A sprocket shaft runs in two pillow blocks, 140 mm apart, bolted to upright steel pads. The frame is welded, so the shaft won't come out exactly square to the track. I want a packing piece between block and pad to correct that.

The block's foot is 167 × 48 mm and the pad 168 × 50 mm. Two M14 studs, 127 mm apart on the foot's centre line, pass through both. The block's nuts can be slackened, but the studs stay in, and the shaft with its sprocket stays in place. On the side away from the sprocket, the outer block has free space, but at the inner block the gearbox stands 37.5 mm from the edge of the foot.

The track presses the block against the pad with up to 4.7 kN. The joint gets wet. Each block starts with one piece; the fitter then takes it out or adds another. That makes 240 a year, plus spares.

The fitter must change it with the studs in place, so plain holes are out. Two slots run in from one long edge and end round the studs. With the nuts slackened, the shim slides out sideways, away from the sprocket. The inner block sets its width: a shim as wide as the foot, 48 mm, would meet the gearbox after 37.5 mm, with 10.5 mm still under the foot. So it is 35 mm wide, centred on the studs, and comes out with 2.5 mm to spare. Its edges lie 6.5 mm inside the foot's, so the fitter draws it out with a thin hook.

The slots are 16 mm wide, 1 mm clear of the studs on each side, and their round ends centre on the foot's middle line. The outline is as long as the foot, 167 mm, but leaves 6.5 mm of it bare along each long edge. The track's load adds at most about 2 MPa, against about 1 MPa at the foot's full width, which is still little for steel and cast iron.

Thickness is 1 mm. Over the 140 mm between the blocks, one shim turns the shaft by 0.4 degrees. With none, one or two under a block, the fitter can correct either way from the start.

I cut it by laser from galvanised sheet. The zinc is already on, and its even thickness matters more here than a painted finish, which would creep under the nuts' load.

The part in OpenSCAD (millimetres):

```openscad
// Block shim. Its slots are open, so that it is changed with the nuts just slackened.

$fn = 96;

block_l = 167;
shim_w = 35;  // narrower than the foot, so that it comes out between the inner block and the gearbox
block_bolts = 127;
shim_t = 1;  // shims of 0 to 2, and the slots in the feet, set the shaft square to the track
shim_slot = 16;
corner_r = 2;

module slot(length, width) {
    hull() {
        circle(d = width);
        translate([0, length]) circle(d = width);
    }
}

linear_extrude(height = shim_t)
    difference() {
        offset(r = corner_r)
            square([block_l - 2 * corner_r, shim_w - 2 * corner_r], center = true);
        for (x = [-block_bolts / 2, block_bolts / 2])
            translate([x, 0]) slot(shim_w, shim_slot);
    }
```
